Inside a robot's elbow a loose coil of 8.8 mm cable winds and unwinds over 320°, and this part keeps it away from a spinning shaft. The joint's axis and the top of the link's solid floor are the datum. The shaft, 42 mm across, stands 5.5 mm above that floor and turns at 2,000 rpm. A cable tube 26.9 mm across rises through it, turns slowly against the link and needs a guide. The room round the axis has a radius of 62 mm, lugs of 7 mm radius at 27 mm behind the axis and 50 mm to either side, and a lid 29 mm above the floor; the solid floor ends 68 mm in front of the axis. Round the shaft this floor has an opening 90 mm across for the reducer, and twelve screw holes, 8 mm wide, on a circle of 102 mm. A cable winder sits on the tube, with its underside 9.5 mm above the floor. The cable must meet no edge. One per robot, 200 a year.

The coil needs a smooth floor and the shaft needs a cap, and one piece does both. A 2 mm plate fills the room with 0.6 mm free at walls and lugs. From it rises a drum 48 mm across and 8.5 mm high.

The drum is hollow, 44 mm wide and 6.5 mm deep, so the spinning shaft has 1 mm free around and above it. A hole of 27.2 mm in its top guides the tube with 0.15 mm on each side, and leaves no gap that a cable could enter.

Four M2 screws hold the plate. They are countersunk, so the coil slides over them. The load is only the cable's weight and friction.

I mill it from 6061, first the hollow from below and then the outside. Hard anodising resists the rubbing of cable and tube.

Left square, the drum's upper rim and the plate's front upper edge would both meet the cable, which leaves the coil across that front edge. So the rim and the plate's upper edge, all the way round, have a radius of 1 mm. It takes half the plate's thickness and stays 2 mm clear of the screws' countersinks.

The part in build123d (millimetres):

```python
"""Coil drum. Carries the elbow's coil, keeps it off the reducer's spinning shaft and guides the tube"""

from math import asin, atan2, cos, hypot, pi, radians, sin
from build123d import *

FRAME_SHEET = 2
TUBE_PLAY = 0.2
DRUM_D = 48
DRUM_H = 8.5
CABLE_EDGE = 1  # radius of the edges that the cable can touch
LINK_L = 350
LINK2_H, LINK2_R = 68, 68
LID_T = 4
LID_END = 296
LINK_WALL = 6
HUB_END = 68
BOSS_R = 7
POCKET_R = 8.5
RING_SEAT = 8
TRAY_GAP = 0.6
METRIC = {2: (0.4, 2.4, 4.4, 3.8, None, 1.5), 2.5: (0.45, 2.9, 5.5, 4.5, None, 2), 3: (0.5, 3.4, 6, 5.5, (5.7, 1.65), 2.5), 4: (0.7, 4.5, 8, 7, (7.6, 2.2), 3),
          5: (0.8, 5.5, 10, 8.5, (9.5, 2.75), 4), 6: (1, 6.6, 11, 10, (10.5, 3.3), 5), 8: (1.25, 9, 15, 13, (14, 4.4), 6)}
Z = Vector(0, 0, 1)
CUT = Mode.SUBTRACT
KEEP = Mode.INTERSECT
SIDES = (-1, 1)


class Screws:
    """Like screws that enter at points along way; heads lie sink deep, and the thread begins grip behind the entry."""
    def __init__(self, kind, d, length, way, points, grip=0, sink=0):
        self.kind, self.d, self.length, self.way, self.points, self.grip, self.sink = kind, d, length, way, points, grip, sink

    @property
    def name(self):
        return "Jack post" if self.kind == "Jack" else f"{self.kind} screw M{self.d}x{self.length}"

    def entries(self, at=Pos()):
        return [at * Plane(point, z_dir=-self.way).location for point in self.points]


class Reducer:
    """A hollow strain wave unit of the hat type: the flanged housing holds the flexspline, and the output is the circular spline.
    Seat of the flange on z = 0; the output points up, and enters its link at out_z."""
    def __init__(self, *sizes):
        (self.flange, self.flange_t, self.pcd, self.screw, self.body, self.depth, self.out_z, self.out_d, self.out_pcd, self.out_count,
         self.in_z, self.in_d, self.in_pcd, self.shaft, self.bore) = sizes

    @property
    def pulley(self):
        return Pos(0, 0, self.in_z - RING_SEAT)


def ring(pcd, angles, z, at=(0, 0)):
    return [(at[0] + pcd / 2 * cos(radians(a)), at[1] + pcd / 2 * sin(radians(a)), z) for a in angles]


def pairs(places, z):
    """Places on both sides of y = 0."""
    return sorted({(x, side * y, z) for x, y in places for side in SIDES})


SIZE_25 = Reducer(115, 9, 102, 4, 90, 27.5, 21, 76, 57, 12, -33.5, 42, 35.5, 35, 29)
LID2_SCREWS = Screws("Countersunk", 4, 10, -Z, pairs([(-27, 50), (77, 53), (168, 53), (259, 53)], LINK2_H), LID_T)
DRUM_SCREWS = Screws("Countersunk", 2, 6, -Z, ring(112, range(0, 360, 90), FRAME_SHEET), FRAME_SHEET)


def rod(d, start, way, length, mode=Mode.ADD):
    add(Solid.make_cylinder(d / 2, length, Plane(start, z_dir=way)), mode=mode)


def disc(d, z, mode=Mode.ADD, at=(0, 0)):
    rod(d, (*at, min(z)), Z, max(z) - min(z), mode)


def prism(sketch, span, mode=Mode.ADD, plane=Plane.XY):
    extrude(plane.offset(min(span)) * sketch, amount=max(span) - min(span), dir=plane.z_dir, mode=mode)


def drill(profile, places):
    """Holes of one profile (radius, depth) at places."""
    points = [(0, 0, -profile[0][1]), *((r, 0, -depth) for r, depth in profile), (0, 0, -profile[-1][1])]
    tool = Solid.revolve(Face(Wire.make_polygon(points)), 360, Axis.Z)
    add([tool.moved(place) for place in places], mode=CUT)


def clear(screws, *places):
    """Clearance holes, with their counterbores or countersinks."""
    r, bore, head = METRIC[screws.d][1] / 2, METRIC[screws.d][2] / 2, 1.12 * screws.d + screws.sink
    mouth = [(head, 0), (r, head - r)] if screws.kind == "Countersunk" else [(bore, 0), (bore, screws.sink), (r, screws.sink)] if screws.sink else [(r, 0)]
    drill([*mouth, (r, screws.grip)], [entry for at in places or [Pos()] for entry in screws.entries(at)])


def tangent(centre, radius, point, way):
    """Where a line from a point on +y touches a circle about (centre, 0); way is 1 if the point lies ahead of it."""
    angle = atan2(point[1], point[0] - centre) + way * (pi / 2 - asin(radius / hypot(point[0] - centre, point[1])))
    return centre + radius * cos(angle), radius * sin(angle)


def link_outline(length, radii, knee=None, inset=0, span=None):
    """Two round ends joined by straight sides that bend at the knee; span keeps only that stretch."""
    root, tip = radii[0] - inset, radii[1] - inset
    knee = knee and (knee[0], knee[1] - inset)
    side = [tangent(0, root, knee, 1), knee, tangent(length, tip, knee, -1)] if knee else [(0, root), (length, tip)]
    with BuildSketch() as outline:
        with BuildLine():
            Polyline(*side)
            Polyline(*((x, -y) for x, y in side))
            for (x, y), end in ((side[0], -root), (side[-1], length + tip)):
                ThreePointArc((x, y), (end, 0), (x, -y))
        make_face()
        if span:
            with Locations((sum(span) / 2, 0)):
                Rectangle(span[1] - span[0], 4 * root, mode=KEEP)
            fillet([v for v in outline.vertices() if round(v.X, 3) in span], POCKET_R if inset >= LINK_WALL else 4)
    return outline.sketch


def less_bosses(outline, places, length, radius=BOSS_R, corner=POCKET_R, pads=()):
    """A pocket less its pads and a lug at each place, which runs out into the nearest wall; its corners are the cutter's."""
    with BuildSketch() as pocket:
        add(outline)
        for x, y, *_ in places:
            outward = Vector(x - min(max(x, 0), length), y).normalized()
            SlotCenterPoint(Vector(x, y) + outward * 15, (x, y), 2 * radius, mode=CUT)
        for pad in pads:
            add(pad, mode=CUT)
        offset(amount=-corner)
        offset(amount=corner)
    return pocket.sketch


def round_the_joint(shape, span):
    """A lid's end goes round the flange of the next joint"""
    with BuildSketch() as outline:
        add(shape)
        if span and LID_END - LINK_WALL < span[1] < LINK_L:
            with Locations((LINK_L, 0)):
                Circle(SIZE_25.flange / 2 + 1 + LID_END - span[1], mode=CUT)
            fillet(outline.vertices().sort_by_distance((LINK_L, 0, 0))[:2], 20)
    return outline.sketch


def link2_outline(inset=0, span=None):
    return round_the_joint(link_outline(LINK_L, (LINK2_R, LINK2_R), None, inset, span), span)


def coil_floor(outline, end, lid_screws):
    return less_bosses(outline(LINK_WALL + TRAY_GAP, (-100, end)), lid_screws.points, LINK_L, BOSS_R + TRAY_GAP)


with BuildPart() as drum:
    prism(coil_floor(link2_outline, HUB_END, LID2_SCREWS), (0, FRAME_SHEET))
    fillet(drum.edges().group_by(Axis.Z)[-1], CABLE_EDGE)  # the cable leaves the coil across the front
    disc(DRUM_D, (0, DRUM_H))
    fillet(drum.edges().sort_by(Axis.Z)[-1], CABLE_EDGE)
    disc(DRUM_D - 2 * FRAME_SHEET, (0, DRUM_H - FRAME_SHEET), CUT)
    disc(SIZE_25.bore - 2 + TUBE_PLAY, (0, DRUM_H), CUT)
    clear(DRUM_SCREWS)

result = drum.part
```
